A delivery robot's base has a wall across its front and one across its rear, between chassis plate and deck. One part must serve both places; 240 a year.

Datum: the chassis plate's top, the robot's middle, the wall's inner face.

- Chassis plate: 4 mm steel, slots 30.5 x 3.5 mm at y ±60.
- Side walls: 3 mm thick, with 30 mm tabs at y ±104.5, centred 37 mm up.
- Deck: underside 86 mm up; M6 screws from above at y ±110, 16 mm outward, up to 250 N each.
- Damper brackets, front only: on the inner face, M5 screws at y ±140 and ±160, 68 mm up, 300 N each pair.
- Electronics case: on the outer face, M4 at y ±70, 14 and 68 mm up.
- Cable bushings (22.2 mm hole, sheet to 3.2 mm): y ±88 at 62 mm; y ±121 at 24 and 58 mm.

The wall has to locate itself for welding, carry the deck and hold parts on both faces. Laser-cut 3 mm S235 does this with one fold, and it suits the bushings' 3.2 mm limit.

Two tabs, 3.5 mm deep, drop into the 4 mm plate and stay clear of its underside. Slots take the side walls' tabs, so the box stands square before welding.

The top folds outward into a flange 244 mm wide, with pressed-in M6 nuts for the deck. A 250 N screw load acts 13 mm from the wall: over 30 mm of flange that is 250 x 13 / 45 mm³ = 72 MPa. Slots 3 mm wide free the flange's ends from the flat wall, so the bend doesn't tear.

The sheet runs out to 205 mm each side at its foot and 172 mm at the top, which takes in the damper screws. Front and rear walls have the same holes; the rear one leaves the damper holes empty.

The model, in CadQuery:

```python
"""Cross wall."""

import cadquery as cq

CHASSIS_Z = 100
CHASSIS_T = 4
CHASSIS_TOP = CHASSIS_Z + CHASSIS_T
DECK_Z = 190
DECK_FIX = (114, 110)
WALL_T, WALL_BEND, WALL_H = 3, 3, DECK_Z - CHASSIS_TOP
CROSS_X, CROSS_FOOT_Y, CROSS_TOP_Y, CROSS_FLANGE, CROSS_FLANGE_Y = 98, 205, 172, 27, 122
SIDE_Y = 103
TAB, TAB_H, TAB_PLAY, CROSS_TAB_Y = 30, 3.5, 0.5, 60
BUSHING_HOLE = 22.2
BATTERY_WAY, MOTOR_WAY, LINK_WAY = (88, 166), (121, 128), (121, 162)  # y and z of the cable ways in the cross walls
ARM_Y = 150
UPPER_EYE = (78, 172)
CLEVIS_FIX = 10
BOX_Z, BOX_FIX = 145, (70, 27)  # servo drive and computer hang on the cross walls
CLEAR = {3: 3.4, 4: 4.5, 5: 5.5, 6: 6.6, 8: 9}
CLINCH = {4: (5.4, 7.9, 2), 5: (6.4, 8.7, 2), 6: (8.7, 11, 4)}  # shank, body, height
SIDES = (1, -1)  # left, right


def pair(x, y):
    """A place and its twin on the other side."""
    return [(x, y), (x, -y)]


def four(x, y, about=(0, 0)):
    return [(about[0] + i * x, about[1] + j * y) for i in SIDES for j in SIDES]


CLEVIS_HOLES = [(side * ARM_Y + way * CLEVIS_FIX, UPPER_EYE[1]) for side in SIDES for way in SIDES]
BOX_HOLES = four(*BOX_FIX, (0, BOX_Z))

WALL_FACE = cq.Plane((WALL_T, 0, -CHASSIS_TOP), (0, 1, 0), (1, 0, 0))  # a cross wall's outer face: y, and z above the floor
SIDE_SLOTS = [(side * (SIDE_Y + WALL_T / 2), CHASSIS_TOP + WALL_H / 2 - 6) for side in SIDES]

relief = WALL_T + WALL_BEND + 2
outer_bend = WALL_BEND + WALL_T

flange = (
    cq.Workplane("XZ")
    .moveTo(0, 0)
    .lineTo(WALL_T, 0)
    .lineTo(WALL_T, WALL_H - outer_bend)
    .tangentArcPoint((WALL_BEND, WALL_BEND))
    .lineTo(CROSS_FLANGE, WALL_H - WALL_T)
    .lineTo(CROSS_FLANGE, WALL_H)
    .lineTo(outer_bend, WALL_H)
    .tangentArcPoint((-outer_bend, -outer_bend))
    .close()
    .extrude(CROSS_FLANGE_Y, both=True)
)

plate = (
    cq.Workplane("YZ")
    .polyline([
        (-CROSS_FOOT_Y, 0),
        (CROSS_FOOT_Y, 0),
        (CROSS_FOOT_Y, 12),
        (CROSS_TOP_Y, WALL_H),
        (-CROSS_TOP_Y, WALL_H),
        (-CROSS_FOOT_Y, 12),
    ])
    .close()
    .extrude(WALL_T)
    .cut(
        cq.Workplane("YZ")
        .center(0, WALL_H)
        .rect(2 * (CROSS_FLANGE_Y + WALL_T), 2 * relief)
        .extrude(WALL_T)
    )
)

tabs = (
    cq.Workplane("YZ")
    .pushPoints([(CROSS_TAB_Y, 0), (-CROSS_TAB_Y, 0)])
    .rect(TAB, 2 * TAB_H)
    .extrude(WALL_T)
)

wall = (
    plate.union(tabs)
    .union(flange)
    .copyWorkplane(cq.Workplane(WALL_FACE))
    .pushPoints(SIDE_SLOTS)
    .rect(WALL_T + TAB_PLAY, TAB + TAB_PLAY)
    .cutBlind(-WALL_T)
    .pushPoints([(side * y, z) for y, z in (BATTERY_WAY, MOTOR_WAY, LINK_WAY) for side in SIDES])
    .circle(BUSHING_HOLE / 2)
    .cutBlind(-WALL_T)
    .pushPoints(CLEVIS_HOLES)
    .circle(CLEAR[5] / 2)
    .cutBlind(-WALL_T)
    .pushPoints(BOX_HOLES)
    .circle(CLINCH[4][0] / 2)
    .cutBlind(-WALL_T)
    .copyWorkplane(cq.Workplane("XY", origin=(0, 0, WALL_H)))
    .pushPoints(pair(DECK_FIX[0] - CROSS_X, DECK_FIX[1]))
    .circle(CLINCH[6][0] / 2)
    .cutBlind(-WALL_T)
)

result = wall
```
